Under the right-hand beam of a gantry run a linear guide and a belt, which need a cover from below, from outside and in front. Measure from the guide's centre line at the beam's underside. Moving parts reach 25 mm outward and 70 mm down, and the bridge and its belt come in from the inner side, no lower than that. Lengthwise they fill 614 mm, starting at the front face of a fixed bracket; another cover begins 624 mm behind that face. A carriage sweeps past 78 mm inward. A slot for M5 nuts runs 40 mm outward, but a pane clip 24 mm long sits on it 256 mm behind the front face, and stands from 32 mm outward. A side pane lies 56 mm outward. Forty a year.

The inner side must stay open for the bridge, so the cover is a trough hung from its outer wall. It is laser cut from 1.5 mm 5052 sheet and bent, which needs no tooling of its own at forty a year.

The wall's inner face stands 28.5 mm outward, 3.5 mm from the moving parts, and its outer face clears the pane clip by 2 mm. The floor lies 89.5 mm down, almost 20 below the lowest moving part. Its inner edge turns up at 45 degrees over 14 mm; that stiffens the long free edge and still stays about 9 mm under the bridge's parts.

Two tabs, each 160 mm long with two M5 holes, fold outward at the top. One long flange would run into the clip. The front panel folds up from the floor and has a 16 mm radius at its lower inner corner. The whole is 622 mm long.

The part in build123d (millimetres):

```python
"""Guide cover right. A trough under the Y guide and the belt, closed in front; origin at its outer lower front corner."""

from math import cos, radians, sin
from build123d import *

UP = (0, 0, 1)
LEFT = (-1, 0, 0)
RIGHT = (1, 0, 0)
FRONT = (0, -1, 0)
BACK = (0, 1, 0)
SIDES = (-1, 1)
CUT = Mode.SUBTRACT
CLEAR = {3: 3.4, 4: 4.5, 5: 5.5, 6: 6.6, 8: 9}
GRID = 40
WIDTH = 860
SIDE_X = WIDTH / 2
RAIL_X = SIDE_X - GRID / 2
STAND_Z = 950
MODULE_H = 590
BASE_Z = STAND_Z + GRID
HOOD_Z = BASE_Z + MODULE_H
BEAM_Z = HOOD_Z - 2 * GRID
SHEET_T = 1.5
COVER_X, COVER_Y, COVER_Z, COVER_R = (294, 400), (200, 822), 1409, 16
COVER_TAB_Y, COVER_TAB = (300, 735), (160, 20)
COVER_SCREW_Y = [y + s * 55 for y in COVER_TAB_Y for s in SIDES]


def place(x=0, y=0, z=0, up=UP, along=None):
    """A location whose z axis points along up."""
    return Plane((x, y, z), x_dir=along or (BACK if up[0] else RIGHT), z_dir=up).location


def block(x0, x1, y0, y1, z0, z1, mode=Mode.ADD):
    with Locations(((x0 + x1) / 2, (y0 + y1) / 2, (z0 + z1) / 2)):
        Box(x1 - x0, y1 - y0, z1 - z0, mode=mode)


def drill(d, depth, spots=((0, 0, 0),), out=UP, mouth=0):
    """Holes into the face that looks toward out; mouth is the diameter of a 90 degree countersink."""
    with Locations(*[place(*spot, up=out) for spot in spots]):
        Cylinder(d / 2, depth, align=(Align.CENTER, Align.CENTER, Align.MAX), mode=CUT)
        if mouth:
            Cone(d / 2, mouth / 2, (mouth - d) / 2, align=(Align.CENTER, Align.CENTER, Align.MAX), mode=CUT)


def after_bend(root, out, inside, r, angle):
    """The inside face beyond a bend of radius r: y runs along the leg, z stands off the sheet."""
    out, inside, a = Vector(out), Vector(inside), radians(angle)
    start = Vector(root) + out * r * sin(a) + inside * r * (1 - cos(a))
    return Plane(start, x_dir=out.cross(inside), z_dir=inside * cos(a) - out * sin(a))


def bend(root, out, inside, width, t, angle=90, leg=0, r=None):
    """Bends the sheet at an edge, with radius r, or else t. root is the middle of that edge on the inside face."""
    r = r or t
    with BuildSketch(Plane(root, x_dir=out, z_dir=Vector(out).cross(Vector(inside)))) as section:
        with BuildLine():
            inner, outer = CenterArc((0, r), r, -90, angle), CenterArc((0, r), r + t, -90, angle)
            Line(inner @ 0, outer @ 0)
            Line(inner @ 1, outer @ 1)
        make_face()
    extrude(section.sketch, width / 2, both=True)
    face = after_bend(root, out, inside, r, angle)
    if leg:
        with Locations(face.location):
            Box(width, leg, t, align=(Align.CENTER, Align.MIN, Align.MAX))
    return face


t, w, length, h = SHEET_T, COVER_X[1] - COVER_X[0], COVER_Y[1] - COVER_Y[0], BEAM_Z - COVER_Z
inner, start = COVER_R - w, 3 * t
run, middle = length - start, (length + start) / 2
with BuildPart() as cover:
    block(inner, -2 * t, 2 * t, length, 0, t)
    bend((inner, middle, t), LEFT, UP, run, t, 45, leg=14)
    bend((-2 * t, middle, t), RIGHT, UP, run, t, leg=h - 4 * t)
    for y in COVER_TAB_Y:
        bend((0, y - COVER_Y[0], h - 2 * t), UP, RIGHT, COVER_TAB[0], t, leg=COVER_TAB[1])
    drill(CLEAR[5], t, [(RAIL_X - COVER_X[1], y - COVER_Y[0], h) for y in COVER_SCREW_Y])
    bend(((inner - 2 * t) / 2, 2 * t, t), FRONT, UP, -2 * t - inner, t)
    with BuildSketch(Plane.XZ):
        with BuildLine():
            Polyline((inner, 2 * t), (-2 * t, 2 * t), (-2 * t, 3 * t), (0, 3 * t), (0, h - 1), (-w, h - 1), (-w, 2 * t + COVER_R))
            RadiusArc((-w, 2 * t + COVER_R), (inner, 2 * t), -COVER_R)
        make_face()
    extrude(amount=-t)

result = cover.part
```
